A battery pack of 135 x 70 x 42 mm and 0.78 kg lies flat inside a sealed mower hull, but the floor beneath it ends too early. Measured from the front of its pocket, the floor is flat for 83 mm; behind that is an open bay. The part carries the pack's rear end over this bay. The pocket is 135.8 mm long and 71 mm wide, bounded by ribs and a rear wall that offers no support. A clamp presses the pack down over the floored part. Allow for jolts of ten times gravity, and for a pack sleeve that is easily cut. The yearly need is 8,000.

About 53 mm of the pack hangs over the bay, so I need a stiff tongue that is held down by the pack itself. A flat plate of the pack's own footprint, 135 x 70 mm, does that with no fastening: the ribs locate it with about half a millimetre to spare, and the clamp holds pack and plate together.

The overhanging share of the pack weighs 3.0 N and acts 26 mm out. At ten times gravity that is 0.8 Nm. A plate 70 mm wide and 2 mm thick has a section modulus of 47 mm³, so it sees 17 MPa and hardly bends.

Galvanised sheet is enough inside a sealed hull. The plain outline is laser-cut and needs no die or bend. Its corners have a 3 mm radius, and tumbling takes off the burr that could cut the sleeve.

The part in build123d (millimetres):

```python
"""Battery shelf. Lies between the hull's ribs and carries the pack's rear end over the open bay. The origin is the middle of its underside; x runs along the pack."""

import math
from build123d import *

PACK = (135, 70, 42)
SHELF_T = 2


def both(points):
    """The points and their mirror images on the other side."""
    return [*points, *((x, -y, *rest) for x, y, *rest in reversed(points) if y)]


def drawn_in(corners, inset):
    """The corners (x, y, radius) of an outline that lies inset inside the given one."""
    points = [Vector(x, y) for x, y, _ in corners]
    hand = math.copysign(1, sum(a.cross(b).Z for a, b in zip(points, points[1:] + points[:1])))
    inner = []
    for k, (point, corner) in enumerate(zip(points, corners)):
        u, v = (point - points[k - 1]).normalized(), (points[(k + 1) % len(points)] - point).normalized()
        apex = point + Vector(-u.Y - v.Y, u.X + v.X) * (hand * inset / (1 + u.dot(v)))
        inner.append((apex.X, apex.Y, max(corner[2] - math.copysign(1, u.cross(v).Z * hand) * inset, 0.8)))
    return inner


def rounded(corners, inset=0.0):
    """A sketch through corners (x, y, radius), drawn in by inset."""
    points = [Vector(x, y) for x, y, _ in corners]
    arcs = []
    for k, (x, y, radius) in enumerate(drawn_in(corners, inset)):
        u, v = (points[k] - points[k - 1]).normalized(), (points[(k + 1) % len(points)] - points[k]).normalized()
        apex, turn = Vector(x, y), math.atan2(u.cross(v).Z, u.dot(v))
        leg = radius * math.tan(abs(turn) / 2)
        arcs.append((apex - u * leg, apex + (v - u).normalized() * radius * (1 / math.cos(turn / 2) - 1), apex + v * leg))
    edges = [edge for arc, after in zip(arcs, arcs[1:] + arcs[:1]) for edge in (Edge.make_three_point_arc(*arc), Edge.make_line(arc[2], after[0]))]
    face = Face(Wire(edges))
    return face if face.normal_at().Z > 0 else -face


def plan(half, inset=0.0):
    return rounded(both(half), inset)


def oblong(size, radius=3):
    return [(-size[0] / 2, size[1] / 2, radius), (size[0] / 2, size[1] / 2, radius)]


with BuildPart() as shelf:
    extrude(plan(oblong(PACK)), SHELF_T)

result = shelf.part
```
